Two rotors turn on one line in the tail of a toy drone, one above the fuselage and one beneath. This is the one beneath, which hangs from its shaft.

- Datum: the shaft's lower tip, z up.
- The shaft's knurled end is 1.3 mm across for 5 mm above the tip.
- The gearbox ends in a 7.6 mm collar at z = 5.2.
- The fuselage's foam underside is at z = 8.2. Thrust bends blades and arm up toward it, and they must not touch.
- The floor is at z = −40.8. Leg wires stand 50 mm ahead of the axis.
- It turns clockwise seen from above, at up to 11,500 rpm, in the upper rotor's wake, and lifts about 35 g (0.34 N).
- A child fits it by hand from below, always to the same height.
- It should survive knocks.
- 100,000 a year.

Distance from the foam decides this hub. The blades must hang low, yet the shaft ends only 5.2 mm under the gearbox. So the bore opens at the top of a neck, 4.4 mm across and 3 mm long, that rises above the blades to 0.6 mm under the collar. The blades then pass about 7 mm below the foam at rest. At full thrust an estimated 4 mm remains, which has to be tested.

The bore is blind and 4.6 mm deep; the shaft's tip on its floor sets the height. Three ribs, 1.22 mm apart, crush on the 1.3 mm end. Thrust pushes the rotor onto the shaft, so the ribs have to carry its torque, its weight at rest and knocks.

Below the neck the hub is just 3 mm high, with a shallow hollow underneath that leaves a 0.7 mm floor to the bore.

Three cambered blades of 0.7 mm, thicker at the root, reach 42.4 mm. All is injection moulded in one piece of PP, which bends when it hits something.

The model, in build123d:

```python
"""Rotor lower. z points up from the top of the ring that carries the blades, which is 1.6 mm above the shaft's tip."""

import math
from build123d import *

DRAFT = 1
PIN_DRAFT = 0.6
WALL = 0.7  # PP shells
STUB_D = 1.3
SHAFT_TO = 15.2
HUB_Z, HUB_L, HUB_D, HUB_RING_D, HUB_RING, HUB_HOLLOW = 23.4, 12.8, 5.8, 6.4, 2.4, 3.9
BORE_D, BORE_L, BORE_GRIP = 1.5, SHAFT_TO + HUB_L - HUB_Z, 0.08  # blind: its floor is the stop, and three ribs hold with about 25 N
RIB_LAND = 12  # degrees of the bore that each rib takes
LOWER_HUB_L, LOWER_HUB_D = 3, 5.6
NECK_L, NECK_D = 3, 4.4  # the lower rotor hangs on a neck, since thrust bends its blades and its arm up toward the fuselage
PIP_R, PIP_AT = 0.9, (12, 4)  # a pip under each blade of an anticlockwise rotor; this one turns clockwise and has none
BLADES, BLADE_T, BLADE_Z, BLADE_CAMBER = 3, 0.7, -1.1, 0.012
BLADE = [(2, -1.4), (41.5, 0), (41.5, 9.6), (9.5, 13.2), (2, 1)]  # outline, from the root along the leading edge
BLADE_PITCH = [(1, 0.3), (43, 0.15)]  # radius, and the slope there at rest: a blade flattens as it spins
BLADE_ROOT_T, BLADE_ROOT_R = 1.6, 8  # a blade is thicker toward the hub, on its underside, from this radius


def posts(places, diameter, start, end, taper=PIN_DRAFT):
    """Round posts with draft, as wide as the diameter at their free end."""
    with BuildPart() as group:
        with BuildSketch(Plane.XY.offset(end)):
            with Locations([(x, y) for x, y, *_ in places]):
                Circle(diameter / 2)
        extrude(amount=start - end, taper=-taper)
    return group.part


def blade_sheet(hand, above=BLADE_T / 2, below=BLADE_T / 2):
    """The twisted, cambered sheet that a blade is cut from, with its thick root."""
    (inner, steep), (outer, flat) = BLADE_PITCH
    wires = []
    for radius, thicker in ((inner, BLADE_ROOT_T - BLADE_T), (BLADE_ROOT_R, 0), (outer, 0)):
        drop = steep + (flat - steep) * (radius - inner) / (outer - inner)
        points = [Vector(radius, hand * y, BLADE_Z - drop * y - BLADE_CAMBER * y * y) for y in (-4, 5.5, 15)]
        upper, lower = (Edge.make_spline([p + Vector(0, 0, lift) for p in points], parameters=[0, 0.5, 1]) for lift in (above, -below - thicker))
        wires.append(Wire([upper, Edge.make_line(upper @ 1, lower @ 1), lower, Edge.make_line(lower @ 0, upper @ 0)]))
    return Solid.make_loft(wires, ruled=True)


def blade(hand):
    """hand 1 turns clockwise seen from above, -1 the other way."""
    with BuildPart() as sheet:
        add(blade_sheet(hand))
        with BuildSketch(Plane.XY.offset(-HUB_L)) as plan:
            Polygon(*[(r, hand * y) for r, y in BLADE][::hand], align=None)
            fillet([v for v in plan.vertices() if v.X > HUB_RING_D], 1.4)
        extrude(amount=HUB_L, mode=Mode.INTERSECT)
        if hand < 0:
            r, y = PIP_AT
            with Locations(sheet.part.find_intersection_points(Axis((r, -y, -HUB_L), (0, 0, 1)))[0][0] + Vector(0, 0, 0.4)):
                Sphere(PIP_R, arc_size2=0, align=(Align.CENTER, Align.CENTER, Align.MAX))
    return sheet.part


def ribbed_bore(diameter, between, depth):
    """A blind bore along z with a lead-in. Three flutes reach out to the diameter, and leave three narrow crush ribs with so much between them."""
    off = (diameter ** 2 - between ** 2) / (diameter - between * math.cos(math.radians(60 - RIB_LAND / 2))) / 4
    with BuildPart() as bore:
        with BuildSketch():
            Circle(between / 2)
            with PolarLocations(off, 3):
                Circle(diameter / 2 - off)
        extrude(amount=depth)
        Cone(diameter / 2 + 0.2, between / 2 - 0.1, 0.7, align=(Align.CENTER, Align.CENTER, Align.MIN))
    return bore.part


def rotor(hand, length, foot_d):
    with BuildPart() as whole:
        with BuildSketch(Plane.XZ) as hub:
            Polygon((0, 0), (0, -length), (foot_d / 2, -length), (HUB_D / 2, -HUB_RING), (HUB_RING_D / 2, -HUB_RING), (HUB_RING_D / 2, 0), align=None)
            fillet(hub.vertices().group_by(Axis.Y)[-1].sort_by(Axis.X)[-1], 0.3)
        revolve(axis=Axis.Z)
        with PolarLocations(0, BLADES):
            add(blade(hand))
    return whole.part


with BuildPart() as whole:  # clockwise; it hangs on its shaft, so its bore opens upward
    add(rotor(1, LOWER_HUB_L, LOWER_HUB_D))
    add(posts([(0, 0)], NECK_D, 0, NECK_L, DRAFT))
    add(posts([(0, 0)], HUB_HOLLOW - 0.2, -LOWER_HUB_L, NECK_L - BORE_L - WALL, DRAFT), mode=Mode.SUBTRACT)
    with Locations((0, 0, NECK_L)):
        add(ribbed_bore(BORE_D, STUB_D - BORE_GRIP, BORE_L), rotation=(180, 0, 0), mode=Mode.SUBTRACT)

result = whole.part
```
